Needed: the top and front of the housing over a mower's electrics, 300 a year. Separate side panels close its ends.

- Datum: rear face and top of the bulkhead flange on which it rests, at mid-width. The housing is 870 mm wide.
- M6 threads in the flange: 18 mm forward, at ±100, ±292 and ±401 mm across.
- M6 threads in the front frame: 226.5 mm down, at 0, ±250 and ±410 mm across. The 2 mm sheet of the skirt below lies on the frame, held by the same screws, and its face is 288.5 mm forward. A ledge lies 239.5 mm down.
- Plugs below reach up to 97 mm under the datum, as far as 252 mm forward.
- It carries three 22 mm panel switches and a beacon with three M5 screws on a 60 mm circle, round a 12 mm neck for its lead. The beacon's guard is 126 mm in diameter, with three M4 screws on a 100 mm circle.
- Rain must run off, and one person must be able to lift it away.

One sheet of DC01, 1.5 mm thick, makes top, slope and front with two folds. Laser cutting and folding need no tool of their own, and the side panels are welded on afterwards.

The flat top is about 148 mm deep. That seats the 126 mm beacon guard between the rear screws and the first fold. The sheet then slopes down at 30 degrees, which sheds rain and still clears the plugs, and drops straight to 2 mm above the ledge. Both folds have a 4 mm inside radius.

Six M6 screws along the rear and five along the front hold it, in 6.6 mm holes. With those out, and the side panels' screws, it lifts off.

The switches have 22.3 mm holes in one row on the flat. The beacon is screwed from below through 5.5 mm holes. Its guard uses clinch nuts, so it comes off from above. A 10 mm spare hole takes a plug.

The model, in OpenSCAD:

```openscad
// Control cover. X runs forward, Y across, Z up; the brief's datum lies at x = 365, y = 0, z = 576.5.

$fn = 96;

SKIN_T = 1.5;
PANEL_T = 2;
CLEAR_M5 = 5.5;  // ISO 273 clearance holes
CLEAR_M6 = 6.6;
CLINCH_HOLE_M4 = 5.4;
HALF = 435;  // half the cover's width
FRONT_X = 655;
CREASE_X = 513;
HOOD_FRONT_X = 365;
SEAM_Z = 337;
BROW_Z = 495;
COVER_Z = 578;
COVER_R = 4;
TOP_SCREW_X = 383;
TOP_SCREW_Y = [-401, -292, -100, 100, 292, 401];
SEAM_SCREW_Y = [-410, -250, 0, 250, 410];
SEAM_SCREW_Z = 350;
BUTTON_X = 447;
BUTTON_Y = [-92, 14, 120];
BUTTON_HOLE = 22.3;  // IEC 60947-5-1 22 mm holes
BEACON_AT = [446, 248];
BEACON_HOLE = 14;
BEACON_PCD = 60;
CAGE_PCD = 100;
BLANK_AT = [457, 362];
BLANK_HOLE = 10;

COVER_BACK_X = HOOD_FRONT_X + 0.5;
COVER_BOTTOM_Z = SEAM_Z + PANEL_T;

function polar(r, degrees) = [r * cos(degrees), r * sin(degrees)];

BEACON_POINTS = [for (k = [0:2]) polar(BEACON_PCD / 2, 120 * k)];
CAGE_POINTS = [for (k = [0:2]) polar(CAGE_PCD / 2, 120 * k + 30)];

// The space under the cover, drawn past both free edges and shrunk to the centres of the bends.
module bend_core() {
    run_out = 20;
    offset(delta = -(COVER_R + SKIN_T))
        polygon([
            [COVER_BACK_X - run_out, COVER_BOTTOM_Z - run_out],
            [FRONT_X, COVER_BOTTOM_Z - run_out],
            [FRONT_X, BROW_Z],
            [CREASE_X, COVER_Z],
            [COVER_BACK_X - run_out, COVER_Z]
        ]);
}

// The section of the bent sheet; COVER_R is the inside radius.
module cover_profile() {
    intersection() {
        difference() {
            offset(r = COVER_R + SKIN_T) bend_core();
            offset(r = COVER_R) bend_core();
        }
        // trims the sheet to its free edges
        translate([COVER_BACK_X, COVER_BOTTOM_Z]) square([FRONT_X, COVER_Z]);
    }
}

// Round holes through the wall that lies within depth of the XY plane.
module holes(points, d, depth = 4) {
    for (p = points)
        translate([p[0], p[1], 0]) cylinder(h = 2 * depth, d = d, center = true);
}

module control_cover() {
    difference() {
        rotate([90, 0, 0])
            linear_extrude(height = 2 * HALF, center = true)
                cover_profile();

        translate([0, 0, COVER_Z]) {
            holes([for (y = TOP_SCREW_Y) [TOP_SCREW_X, y]], CLEAR_M6);
            holes([for (y = BUTTON_Y) [BUTTON_X, y]], BUTTON_HOLE);
            holes([BEACON_AT], BEACON_HOLE);
            holes([BLANK_AT], BLANK_HOLE);
            translate([BEACON_AT[0], BEACON_AT[1], 0]) {
                holes(BEACON_POINTS, CLEAR_M5);
                holes(CAGE_POINTS, CLINCH_HOLE_M4);
            }
        }

        translate([FRONT_X, 0, 0])
            rotate([90, 0, 90])
                holes([for (y = SEAM_SCREW_Y) [y, SEAM_SCREW_Z]], CLEAR_M6);
    }
}

control_cover();
```
